This half of a toy's gearbox carries the motor and holds the whole train while the cover, which will match yours, closes at the middle plane. In mm: places are (forward, up) from the output axis; depths run outward from the middle plane.

- Output gear: journal 5.5 across, shoulder at 8.75, end at 13, which must stand free. Wheel 20.2 across. Journal load 5 N.
- Three gears on 2 mm steel pins at (2.6, 12.3), (5.2, 22.5) and (4.2, 33.0), 16.8 across, near faces at -1, 2 and 6.9. The first pin runs right through, with a 3.2 head outside.
- Motor, 24.4 across: centre (-3.0, 25.4), face at 10.2, boss 6, two M2 threads 17 apart, one above the other.
- Chest plate: flat, 15.5 forward; 2.2 tapping screws enter 12.7 out, heights -1 and 38.

Dry; 30,000 yearly.

Five axes must keep their distances, so one injection moulding in ABS holds them all. It is a tub with 1.2 mm walls and its outer face at 10.2 mm, where the motor sits. The lower end swells to 11.8 mm radius round the output wheel.

- **Output bearing:** a 5.65 mm bore runs from the floor at 9 mm out to 12.5 mm. Pressure is 5/(5.5 x 3.5) = 0.26 MPa, low enough for the ABS to serve as the bearing.
- **Gear pins:** 4.4 mm bosses end 0.25 mm from each gear and hold the pins in 2.05 mm holes. Two have a flat where the next wheel passes.
- **Motor:** a 6.15 mm hole centres its boss. The wall is 1 mm under the screws.
- **Cover:** three spigots, 4 mm across and 1.5 mm high, locate it. Screw pilots run through them.
- **Chest plate:** two lugs end in flat seats at 15.5 mm.

CAD program (build123d, mm):

```python
"""Gear case. The left half, which carries the motor; the whole train stands in it before the cover goes on.
The origin is on the output axis in the middle plane; x runs forward, y down and z outward."""

import math
from build123d import *

RIGHT, LEFT = -1, 1
SIDES = (RIGHT, LEFT)
EDGE_R = 0.8  # half of this rounds the edge of the tub's closed end
DRAFT = 0.5  # degrees, on lugs, flats and cored holes; walls and round bosses have twice this
LEAD_IN = 0.3
M2_HOLE = 2.2
TAPPING_PILOT = 1.75
TAPPING_BOSS_D = 5
CRANK_ANGLE = 214  # the output gear's turn, from forward through up; it does not shape this part
BORE_PLAY = 0.15
CHEST_U = 15.5
SLOT_PLAY = 0.1
MODULE = 0.5
OUTPUT_MODULE = 0.6
PINION_Z = 10
WHEEL_Z = 32
TRAIN = ((OUTPUT_MODULE, 78), (MODULE, 76), (MODULE, 95), (MODULE, 226))  # each stage's module and way to the next axis, from the output gear to the motor
GEAR_Y = (-3.9, -1, 2, 6.9)  # the wheels' left faces, from the output gear on
GEAR_L = 7.5
GEAR_PLAY = 0.5
PIN_L = 19
PIN_HOLE = 2.05
PIN_LEAD_IN = 0.5
CASE_U, CASE_TOP, CASE_Y, CASE_T = (-8, 15.3), 46.5, 10.2, 1.2
CASE_END_R, CASE_WAIST_R = 11.8, 6  # the rear wall swells round the output gear
STEP_V, STEP_H = 13.5, 0.8  # above this line the cover stands further out
CASE_SCREW_IN, CASE_BOSS_D = 3.4, 6.3
SPIGOT_D, SPIGOT_H, MOTOR_WALL = 4, 1.5, 1  # spigots locate the cover; the wall under the motor's screws
CASE_SCREWS = [(CASE_U[1] - CASE_SCREW_IN, CASE_SCREW_IN - CASE_END_R), (CASE_U[1] - CASE_SCREW_IN, CASE_TOP - CASE_SCREW_IN),
               (CASE_U[0] + CASE_SCREW_IN, CASE_TOP - CASE_SCREW_IN)]
PIN_BOSS_D, PIN_BOSS_FLAT, SHAFT_BOSS_D, BOSS_Y = 4.4, 1.7, 8.2, 12.5  # a thrust boss has a flat where the wheel before it passes
AXLE_BOSS_D = 6.2
AXLE_BOSS_Y = 14.5
LUG_V, LUG_L, LUG_HOLE_Y = (-1, 38), 7, CASE_Y + TAPPING_BOSS_D / 2  # bosses for the screws through the chest plate
JOURNAL_D = 5.5
MOTOR_BOSS_D = 6
MOTOR_SCREW_R = 8.5
MOTOR_TURN = 90


def polar(length, angle, start=(0, 0)):
    return start[0] + length * math.cos(math.radians(angle)), start[1] + length * math.sin(math.radians(angle))


def bearing(a, b):
    return math.degrees(math.atan2(b[1] - a[1], b[0] - a[0]))


AXES, TURNS = [(0, 0)], [CRANK_ANGLE]
for module, way in TRAIN:
    AXES.append(polar(module * (PINION_Z + WHEEL_Z) / 2, way, AXES[-1]))
    TURNS.append(way + 180 + (180 - WHEEL_Z * (TURNS[-1] - way)) / PINION_Z)
MOTOR_SCREWS = [polar(side * MOTOR_SCREW_R, MOTOR_TURN, AXES[4]) for side in SIDES]
LOW = (Align.CENTER, Align.CENTER, Align.MIN)


def turned(profile):
    """A solid of revolution about z, from points (radius, z)."""
    with BuildPart(mode=Mode.PRIVATE) as solid:
        with BuildSketch(Plane.XZ):
            with BuildLine():
                Polyline(*profile, close=True)
            make_face()
        revolve(axis=Axis.Z)
    return solid.part


def lead_in(d, size=LEAD_IN):
    """The cone that eases a hole's mouth on z = 0, the hole running to +z."""
    return turned([(0, 0), (d / 2 + size, 0), (d / 2 - 0.1, size + 0.1), (0, size + 0.1)])


def case_outline(inset):
    rear, front, top, end = CASE_U[0] + inset, CASE_U[1] - inset, CASE_TOP - inset, CASE_END_R - inset
    waist = math.sqrt((CASE_END_R + CASE_WAIST_R) ** 2 - (CASE_U[0] - CASE_WAIST_R) ** 2)
    meet = polar(end, bearing((0, 0), (CASE_U[0] - CASE_WAIST_R, waist)))
    with BuildSketch(mode=Mode.PRIVATE) as outline:
        with BuildLine():
            walls = Polyline((0, -end), (front, -end), (front, top), (rear, top), (rear, waist))
            blend = TangentArc(walls @ 1, meet, tangent=walls % 1)
            TangentArc(blend @ 1, walls @ 0, tangent=blend % 1)
        make_face()
        fillet([outline.vertices().sort_by_distance((*at, 0))[0] for at in ((front, -end), (front, top), (rear, top))], CASE_SCREW_IN - inset)
    return outline.sketch


def case_spot(side, at):
    """A point (u, v) on a case half, which lies with its rim on z = 0 and its outside up."""
    return at[0], -side * at[1]


def case_depth(side, v):
    """From a half's rim to its outer face."""
    return CASE_Y + STEP_H * (side == RIGHT and v > STEP_V)


def case_body(side, inset):
    """A half's outer body, or with an inset the room inside it."""
    with BuildPart(mode=Mode.PRIVATE) as body:
        for depth in (CASE_Y + STEP_H, CASE_Y) if side == RIGHT else (CASE_Y,):
            with BuildPart() as tub:
                extrude(case_outline(inset), depth - inset, taper=2 * DRAFT)
                fillet(tub.faces().sort_by(Axis.Z)[-1].edges(), EDGE_R / 2)
                if depth > CASE_Y:
                    split(bisect_by=Plane.XZ.offset(-STEP_V - inset), keep=Keep.BOTTOM)
        if side == LEFT:
            mirror(about=Plane.XZ, mode=Mode.REPLACE)
    return body.part


def case_boss(d, root, tip):
    """A round boss with draft, from z = root to z = tip."""
    return turned([(0, root), (d / 2, root), (d / 2 - abs(tip - root) * math.tan(math.radians(2 * DRAFT)), tip), (0, tip)])


def cored_hole(d, depth):
    """The room of a core pin that stands on z = 0 and has tapered to d at its tip."""
    return turned([(0, -1), (d / 2 + (depth + 1) * math.tan(math.radians(DRAFT)), -1), (d / 2, depth), (0, depth)])


def thrust_boss(side, k):
    """The boss on that side of a compound gear, with the hole for its pin or axle: (boss, hole)."""
    end = (GEAR_Y[k] if side == LEFT else GEAR_L - GEAR_Y[k]) + GEAR_PLAY / 2
    floor = case_depth(side, AXES[k][1] + PIN_BOSS_D) - CASE_T
    bottom = floor if k == 1 else (PIN_L - side * STEP_H) / 2 + SLOT_PLAY
    with BuildPart(mode=Mode.PRIVATE) as boss:
        add(case_boss(PIN_BOSS_D, floor + CASE_T / 4, end))
        if side == LEFT and k < 3:
            with Locations(Location((0, 0, GEAR_Y[k + 1]), (0, 0, -TRAIN[k][1]))):
                with Locations(Location((PIN_BOSS_FLAT, 0, 0), (0, DRAFT, 0))):
                    Box(PIN_BOSS_D, 2 * PIN_BOSS_D, 3 * CASE_Y, align=(Align.MIN, Align.CENTER, Align.CENTER), mode=Mode.SUBTRACT)
    with BuildPart(mode=Mode.PRIVATE) as hole:
        with Locations((0, 0, end)):
            add(cored_hole(PIN_HOLE, bottom - end))
            add(lead_in(PIN_HOLE, LEAD_IN if side == LEFT else PIN_LEAD_IN))
    return boss.part, hole.part


def case_half(side):
    floor = CASE_Y - CASE_T
    with BuildPart(mode=Mode.PRIVATE) as half:
        add(case_body(side, 0))
        with BuildSketch():  # lugs; their flat seats stand on the chest plate
            with Locations(*[case_spot(side, (CHEST_U, v)) for v in LUG_V]):
                Rectangle(2 * LUG_L, TAPPING_BOSS_D + 2 * LUG_HOLE_Y * math.tan(math.radians(DRAFT)))
        extrude(amount=LUG_HOLE_Y + TAPPING_BOSS_D / 2, taper=DRAFT)
        fillet(half.edges().filter_by(Axis.X).group_by(Axis.Z)[-1], 0.45 * TAPPING_BOSS_D)
        split(bisect_by=Plane.YZ.offset(CHEST_U), keep=Keep.BOTTOM)
        add(case_body(side, CASE_T), mode=Mode.SUBTRACT)
        with Locations(*[Location((*case_spot(side, (CHEST_U, v)), LUG_HOLE_Y), (0, -90, 0)) for v in LUG_V]):
            Cylinder(TAPPING_PILOT / 2, LUG_L, align=LOW, mode=Mode.SUBTRACT)
            add(lead_in(TAPPING_PILOT), mode=Mode.SUBTRACT)
        for at in CASE_SCREWS:
            with Locations(case_spot(side, at)):
                add(case_boss(CASE_BOSS_D, case_depth(side, at[1]) - 0.75 * CASE_T, 0))
        for k in (1, 2, 3):
            boss, hole = thrust_boss(side, k)
            with Locations(case_spot(side, AXES[k])):
                add(boss)
                add(hole, mode=Mode.SUBTRACT)
        with Locations(case_spot(side, AXES[1])):  # the axle passes through
            if side == RIGHT:
                add(case_boss(AXLE_BOSS_D, CASE_Y - CASE_T / 4, AXLE_BOSS_Y))
            Cylinder(PIN_HOLE / 2, AXLE_BOSS_Y, align=LOW, mode=Mode.SUBTRACT)
        add(case_boss(SHAFT_BOSS_D, CASE_Y - CASE_T / 4, BOSS_Y))  # the output gear's bearing
        with Locations((0, 0, floor)):
            add(cored_hole(JOURNAL_D + BORE_PLAY, BOSS_Y - floor), mode=Mode.SUBTRACT)
            add(lead_in(JOURNAL_D + BORE_PLAY), mode=Mode.SUBTRACT)
    return half.part


with BuildPart() as case:
    add(case_half(LEFT))
    with Locations(case_spot(LEFT, AXES[4])):  # centres the motor's boss
        Hole((MOTOR_BOSS_D + BORE_PLAY) / 2)
    with Locations(Location((*case_spot(LEFT, AXES[1]), CASE_Y), (180, 0, 0))):
        add(lead_in(PIN_HOLE, LEAD_IN / 2), mode=Mode.SUBTRACT)
    with Locations(*[case_spot(LEFT, at) for at in MOTOR_SCREWS]):
        Hole(M2_HOLE / 2)
        Cylinder(M2_HOLE, CASE_Y - MOTOR_WALL, align=LOW, mode=Mode.SUBTRACT)
    with Locations(*[(*case_spot(LEFT, at), -SPIGOT_H) for at in CASE_SCREWS]):
        add(case_boss(SPIGOT_D, SPIGOT_H, 0))
        add(cored_hole(TAPPING_PILOT, SPIGOT_H + CASE_Y - CASE_T), mode=Mode.SUBTRACT)
        add(lead_in(TAPPING_PILOT), mode=Mode.SUBTRACT)

result = case.part
```
